This is the removable right wing panel, as seen from ahead, of a tailless 1.6 kg drone. There is no fin either, so the panel must help to trim the aircraft and steady its heading.

Measure x from the aircraft's centreline toward this panel, y aft and z up from the chord plane. The panel continues a fixed wing at x 241, whose section runs from y −41 to 124 and is 19 mm thick. The span limit puts the tip inside x 625.

A 2 mm root rib, y −19 to 74, lies at x 241 to 243. Two carbon tubes are laid in from below at z 2.5: 7.9 mm at y 30, ending at x 420, and 4 mm at y 62, ending at x 447. A cover under them fills y 19 (22 at its outer end) to 68 out to x 453, its top at z −1.5. A rib on it rises to z 0.5, under the smaller tube.

In a 4 g pull-up the panel lifts 17 N, centred at x 375. It is carried and dropped often. We need 3,000 a year.

A panel that is dropped often should bend and recover, and the tubes already take the bending. So it is solid expanded polypropylene, 0.04 g/cm³, steam-moulded.

From the 165 mm chord at the joint it tapers to 119 mm at x 503, with the leading edge swept about 13 degrees. The section stays near 11.5% thick and is reflexed, which supplies the nose-up trim a tail would give. The end then turns up on a 33 mm radius into a winglet that leans out 17 degrees. It does the fin's work and ends near x 550.

The tubes' grooves are open below, with round roofs 0.05 mm wider than the tubes for glue. The cover's seat is level with the underside of the larger tube, and its rib reaches the smaller one, so lift presses the tubes onto the cover instead of pulling them out of the foam. The trailing edge is about 3 mm thick at the root, since beads do not fill a knife edge.

CAD program (CadQuery, mm):

```python
"""Outer wing right, as seen from ahead."""

import math
import cadquery as cq

FOAM_DRAFT, SEAM_DRAFT = 1.5, 0.6
GLUE = 0.05
FAR = 700
CENTRE_ROWS = [
    (0, -260, 142, 25.5, 0.48, 0.9, 13.5, 52, 0.48, 27, 0),
    (20, -253, 141, 24.5, 0.48, 0.92, 13.5, 52, 0.47, 26, 0),
    (31, -243, 140, 23, 0.47, 0.98, 12.5, 51, 0.46, 23, 0),
    (39, -222, 138, 22, 0.46, 0.96, 10.5, 44.5, 0.44, 15, 0),
    (46, -201, 134, 21, 0.43, 0.9, 5.5, 37, 0.39, 7, 0),
    (53, -178, 129, 19.5, 0.4, 0.8, 3, 29.5, 0.33, 3.5, 0),
    (63, -133, 123, 17, 0.35, 0.64, 2, 21, 0.26, 2, 0.8),
    (72, -95, 120, 15.3, 0.31, 0.54, 1.6, 12, 0.25, 1.6, 1.6),
    (80, -81, 119, 14.6, 0.28, 0.5, 1.6, 8.6, 0.27, 1.6, 1.9),
    (100, -73, 119, 14, 0.28, 0.5, 1.6, 7.6, 0.28, 1.6, 1.9),
    (160, -59, 121, 13, 0.28, 0.5, 1.6, 7.1, 0.28, 1.6, 1.7),
    (241, -41, 124, 11.7, 0.28, 0.5, 1.6, 6.4, 0.28, 1.6, 1.5)]
REFLEX_AT = 0.8      # share of the chord
WING_JOINT = CENTRE_ROWS[-1][0]
NOSE_JOINT = -190
DROOP_FROM, DROOP = -80, 11
FOIL_POINTS = 16
BEND_X, BEND_R, WINGLET_LEAN, WINGLET_RUN = 503.3, 33, 17, 50
BEND_RUN = BEND_R * math.radians(90 - WINGLET_LEAN)
TIP_Y, TIP_Z, TIP_RAKE = 140, 66.5, 8
TIP_ROWS = [
    CENTRE_ROWS[-1],
    (400, -5, 131, 9.9, 0.28, 0.5, 1.6, 5.3, 0.28, 1.6, 1.4),
    (BEND_X, 19, 138, 8.2, 0.28, 0.5, 1.6, 4.5, 0.28, 1.6, 1.2),
    (BEND_X + BEND_RUN / 2, 32, 142, 6.4, 0.28, 0.5, 1.6, 3.6, 0.28, 1.6, 0.6),
    (BEND_X + BEND_RUN, 58, 150, 4.6, 0.3, 0.5, 1.6, 2.6, 0.3, 1.6, 0),
    (BEND_X + BEND_RUN + WINGLET_RUN, 138, 176, 2.2, 0.3, 0.5, 1.6, 1.5, 0.3, 1.6, 0)]
SPAR_Y = 30
SPAR_Z = 2.5
WING_SPAR_D = 7.9
WING_SPAR_TO = 420
ROD_Y = 62
ROD_D = 4
WING_ROD_TO = 447
COVER_PANEL = (58, 180, -35, 68)     # a cover in the fixed wing; only its rear edge, the last value, is used here
SPAR_COVER = (19, 453, 22)           # front at the root, outer end, front there
SEAM = 0.1
RIB_T = 2
RIB_Y = (-19, 74)


def slab(x0, x1, y0, y1, z0, z1):
    return cq.Workplane("XY", origin=(x0, y0, z0)).box(x1 - x0, y1 - y0, z1 - z0, centered=False)


def drawn(outline, z0, z1, draft):
    """An outline at z0, drawn to z1 and narrowing on the way."""
    end = outline.offset2D(-abs(z1 - z0) * math.tan(math.radians(draft)), "intersection")[0]
    return cq.Workplane(obj=cq.Solid.makeLoft(
        [outline.moved(cq.Location((0, 0, z0))), end.moved(cq.Location((0, 0, z1)))], True))


def row_at(rows, at):
    """The row at a place between the given ones, on curves that never overshoot them."""
    k = min(max(sum(row[0] <= at for row in rows) - 1, 0), len(rows) - 2)
    step = rows[k + 1][0] - rows[k][0]
    t = (at - rows[k][0]) / step

    def slope(i, column):
        rates = [(b[column] - a[column]) / (b[0] - a[0]) for a, b in zip(rows[max(i - 1, 0):i + 1], rows[max(i, 1):i + 2])]
        return 2 * rates[0] * rates[-1] / (rates[0] + rates[-1]) if rates[0] * rates[-1] > 0 else 0

    return (at, *((1 + 2 * t) * (1 - t) ** 2 * rows[k][c] + t * t * (3 - 2 * t) * rows[k + 1][c]
                  + step * t * (1 - t) * ((1 - t) * slope(k, c) - t * slope(k + 1, c)) for c in range(1, len(rows[k]))))


def even(rows, count, weights):
    """So many rows at even steps along the curve that the weighted columns describe: a loft through uneven sections bulges."""
    fine = [row_at(rows, rows[0][0] + (rows[-1][0] - rows[0][0]) * i / 500) for i in range(501)]
    run = [0]
    for a, b in zip(fine, fine[1:]):
        run.append(run[-1] + math.hypot(b[0] - a[0], *(w * (b[c] - a[c]) for c, w in weights.items())))
    spots = list(zip(run, (row[0] for row in fine)))
    return [row_at(rows, row_at(spots, run[-1] * i / (count - 1))[1]) for i in range(count)]


def curve(points):
    return cq.Edge.makeSpline(points, parameters=[float(i) for i in range(len(points))])


def across(x):
    return cq.Plane((x, 0, 0), (0, 1, 0), (1, 0, 0))


def droop(y):
    """How far the aircraft's sections sink ahead of y -80: nothing on this panel, which lies behind that."""
    return -DROOP * (min(y - DROOP_FROM, 0) / (NOSE_JOINT - DROOP_FROM)) ** 2


def foil_heights(row, u):
    """Back and belly of a section at the share u of its chord."""
    def ordinate(height, crest, power, tail):
        return height * (u / crest * (max(1 - u, 0) / (1 - crest)) ** (1 / crest - 1)) ** power + tail * u

    sag = ordinate(row[10], REFLEX_AT, 1 / (1 / REFLEX_AT - 1), 0)
    return ordinate(*row[3:7]) - sag, -ordinate(row[7], row[8], 0.5, row[9]) - sag


def foil(row, plane):
    """A reflexed aerofoil with a blunt trailing edge, in a plane whose x runs aft."""
    lead, trail, arc = row[1], row[2], 0.85 * math.pi
    back, belly = [], []
    for k in range(FOIL_POINTS + 1):
        u = (1 - math.cos(arc * k / FOIL_POINTS)) / (1 - math.cos(arc))
        y, (top, bottom) = lead + u * (trail - lead), foil_heights(row, u)
        back.append(plane.toWorldCoords((y, droop(y) + top)))
        belly.append(plane.toWorldCoords((y, droop(y) + bottom)))
    bulge = plane.toWorldCoords((trail + 0.1 * (row[6] + row[9]), 0))
    return cq.Wire.assembleEdges([curve(back[::-1] + belly[1:]), curve([belly[-1], bulge, back[-1]])])


def along_wing(run):
    turn = min(max(run - BEND_X, 0), BEND_RUN) / BEND_R
    way = cq.Vector(math.cos(turn), 0, math.sin(turn))
    bend = cq.Vector(min(run, BEND_X) + BEND_R * way.z, 0, BEND_R * (1 - way.x))
    return cq.Plane(bend + way * max(run - BEND_X - BEND_RUN, 0), (0, 1, 0), way)


def wing_skin():
    return cq.Workplane(obj=cq.Solid.makeLoft([foil(row, along_wing(row[0])) for row in even(TIP_ROWS, 44, {1: 0.5})]))


def spar_groove(d, y, x0, x1):
    """A channel for a spar, open to the underside."""
    flare = 25 * math.tan(math.radians(FOAM_DRAFT))
    return (
        cq.Workplane(across(x0))
        .moveTo(y - d / 2, SPAR_Z)
        .threePointArc((y, SPAR_Z + d / 2), (y + d / 2, SPAR_Z))
        .lineTo(y + d / 2 + flare, SPAR_Z - 25)
        .lineTo(y - d / 2 - flare, SPAR_Z - 25)
        .close()
        .extrude(x1 - x0)
    )


def below_tip():
    return (
        slab(-FAR, FAR, -FAR, FAR, -FAR, 0)
        .rotate((0, 0, 0), (1, 0, 0), -TIP_RAKE)
        .translate((0, TIP_Y, TIP_Z))
    )


def spar_cover_plan(root):
    front, end, outer_front = SPAR_COVER
    sweep = (outer_front - front) / (end - WING_JOINT - RIB_T)
    return cq.Wire.makePolygon(
        [cq.Vector(root, front + sweep * (root - WING_JOINT - RIB_T), 0), cq.Vector(end, outer_front, 0),
         cq.Vector(end, COVER_PANEL[3], 0), cq.Vector(root, COVER_PANEL[3], 0)],
        close=True)


wing = (
    wing_skin()
    .intersect(below_tip())
    .cut(slab(WING_JOINT - 1, WING_JOINT + RIB_T, RIB_Y[0] - SEAM, RIB_Y[1] + SEAM, -20, 20))
    # What opens toward the spar cover: the grooves for spar and rod.
    .cut(spar_groove(WING_SPAR_D + GLUE, SPAR_Y, WING_JOINT + 1, WING_SPAR_TO + 1))
    .cut(spar_groove(ROD_D + GLUE, ROD_Y, WING_JOINT + 1, WING_ROD_TO + 1))
    .cut(drawn(spar_cover_plan(WING_JOINT + 1), SPAR_Z - WING_SPAR_D / 2, -10, -SEAM_DRAFT))
)

result = wing
```
